The still arm of a spot welding gun is a copper tube, 40 mm across, that needs a holder which also feeds it 12 kA. Positions are (across, up) from the tool axis, in mm. The tube stands upright at −25, with its top at −350, and must be gripped down to −478; its cap takes 3,500 N sideways at −762. Two water ports, at −370 and −396 on the tube's front, must stay reachable. Two plates 120 mm apart hold the part, through insulating packings, by 16 mm dowels at (−92, −175) and (−20, −175) and M10 screws from both sides at (−92 and −20, −210 and −140). A copper bar 44 wide bears on it at −165 across, with two M8 screws at −137 and −173. The tube is replaced in service. 400 a year.

Current and bending both ask for a thick, short path, so the holder is a 50 mm aluminium block: a plasma-cut blank milled all round. It conducts well and weighs a third of copper.

The tube sits in a reamed socket 128 mm deep. A 3 mm slit on one side and two M8 screws across it close the socket on the tube, so a worn arm comes out without heat or force. The slit is cut 30 mm deep with a 100 mm saw, whose centre passes 20 mm from the block and so leaves room for the arbor. An 80 mm saw would leave only 10 mm, and its standard bore alone is 22 mm across, so the arbor would foul. Walls are 28 mm at the sides and 5 mm in front and behind. At the socket's top the weld force bends a section 96 mm wide by 3,500 × 412 = 1,440 N·m, about 19 MPa.

About the dowels the moment is 3,500 × 587 = 2,050 N·m. Ignoring the screws' friction, each dowel takes 2,050/0.072 = 28.5 kN, or 36 MPa in its bore.

Two 22 mm windows open the front wall for the water fittings. The flat at −165 carries the copper bar; it and the socket are nickel-plated, since bare aluminium grows an insulating oxide.

CAD program (OpenSCAD, mm):

```openscad
// Fixed holder.

$fn = 192;
eps = 0.01;

GUN_ARM_T = 50;
FIXED_Y = -25;
HOLDER_END = -478;
ARM_TOP = -350;
COPPER_D = 40;
ARM_PORTS = [-20, -46];
PORT_D = 22;
PORT_DEPTH = 12;
HOLDER_HOLES = [for (y = [-92, -20], z = [-210, -140]) [y, z]];
HOLDER_HOLE_D = 10;
HOLDER_DOWELS = [[-92, -175], [-20, -175]];      // they carry the weld force's moment into both plates
HOLDER_DOWEL_D = 16;
TERMINAL = [0, -180, -61];
CONDUCTOR_T = 15;
THICK_WASHER_H = 4;
SPRING_WASHER_H = 2.1;
CONTACT_PITCH = 36;
CONTACT_DROP = 94;
CONDUCTOR_BOLT_LENGTH = 40;

// M8 screws
M8 = 8;
M8_PITCH = 1.25;
M8_CLEAR = 9;
M8_SPOT = 15;

SLIT_W = 3;
SAW_D = 100;      // its centre passes 20 from the block, which leaves room for the arbor
CLAMP_GRIP = 17.5;
CLAMP_BOLTS = [for (z = [20, 50]) [FIXED_Y - 33, HOLDER_END + z]];
SAW_PATH = [for (z = [-52, 52]) [FIXED_Y - 68, HOLDER_END + z]];

// y, z, corner radius
HOLDER = [
    [-165, -120, 4],
    [0, -120, 10],
    [0, -235, 60],
    [FIXED_Y + 48, -330, 60],
    [FIXED_Y + 48, HOLDER_END, 3],
    [FIXED_Y - 48, HOLDER_END, 3],
    [FIXED_Y - 48, -350, 80],
    [-112, -240, 40],
    [-165, -205, 12]
];

function xy(p) = [p[0], p[1]];
function unit(v) = v / norm(v);

// The arc that rounds the corner at here, from the side of before to the side of after.
function corner(before, here, after) =
    let (
        p = xy(here),
        r = here[2],
        a = unit(xy(before) - p),
        b = unit(xy(after) - p),
        centre = p + (a + b) * r / abs(cross(a, b)),
        first = p + a * ((centre - p) * a) - centre,
        last = p + b * ((centre - p) * b) - centre,
        start = atan2(first[1], first[0]),
        turn = atan2(cross(first, last), first * last),
        steps = max(2, ceil(abs(turn) * $fn / 360))
    )
    [for (k = [0 : steps]) centre + r * [cos(start + turn * k / steps), sin(start + turn * k / steps)]];

module outline(points) {
    n = len(points);
    polygon([
        for (k = [0 : n - 1])
            each corner(points[(k + n - 1) % n], points[k], points[(k + 1) % n])
    ]);
}

// Puts a sketch in y and z on the plane at that x.
module front(x) {
    translate([x, 0, 0]) rotate([90, 0, 90]) children();
}

// Holes along x, from one x to another, at points (y, z).
module holes(points, d, from, to) {
    front(from)
        for (p = points)
            translate(p) cylinder(d = d, h = to - from);
}

// The slit clamp that holds a copper arm.
module arm_socket() {
    face = GUN_ARM_T / 2;
    head = CLAMP_GRIP - SLIT_W / 2;

    // clamp screws: seats, clearance holes and threads, which meet in the slit
    holes(CLAMP_BOLTS, M8_SPOT, head, face + eps);
    holes(CLAMP_BOLTS, M8_CLEAR, 0, head + eps);
    holes(CLAMP_BOLTS, M8, -face - eps, eps);

    // windows for the arm's hoses
    holes([for (z = ARM_PORTS) [FIXED_Y, ARM_TOP + z]], PORT_D, face - PORT_DEPTH, face + eps);

    // bore for the arm
    r = COPPER_D / 2;
    h = ARM_TOP - HOLDER_END;
    translate([0, FIXED_Y, HOLDER_END])
        rotate_extrude()
            polygon([
                [0, -eps],
                [r, -eps],
                [r, h + 0.5],
                [r - 0.15, h + 0.5],
                [r - 0.15, h + 1],
                [0, h + 1 + (r - 0.15) / tan(59)]
            ]);

    // slit
    front(-SLIT_W / 2)
        linear_extrude(SLIT_W)
            hull()
                for (p = SAW_PATH)
                    translate(p) circle(d = SAW_D);
}

// Blind threads for the screws of the current joint, raised by their two washers.
module conductor_taps() {
    grip = CONDUCTOR_T + THICK_WASHER_H + SPRING_WASHER_H;
    depth = CONDUCTOR_BOLT_LENGTH - grip + 2 * M8_PITCH;
    for (s = [-1, 1])
        translate(TERMINAL + [0, CONDUCTOR_T, -CONTACT_DROP + s * CONTACT_PITCH / 2])
            rotate([-90, 0, 0]) {
                translate([0, 0, -eps]) cylinder(d = M8, h = depth + eps);
                cylinder(d = M8 - M8_PITCH, h = depth + 2 * M8_PITCH);
            }
}

difference() {
    front(-GUN_ARM_T / 2)
        linear_extrude(GUN_ARM_T)
            outline(HOLDER);

    holes(HOLDER_HOLES, HOLDER_HOLE_D, -GUN_ARM_T / 2 - eps, GUN_ARM_T / 2 + eps);
    holes(HOLDER_DOWELS, HOLDER_DOWEL_D, -GUN_ARM_T / 2 - eps, GUN_ARM_T / 2 + eps);
    arm_socket();
    conductor_taps();
}
```
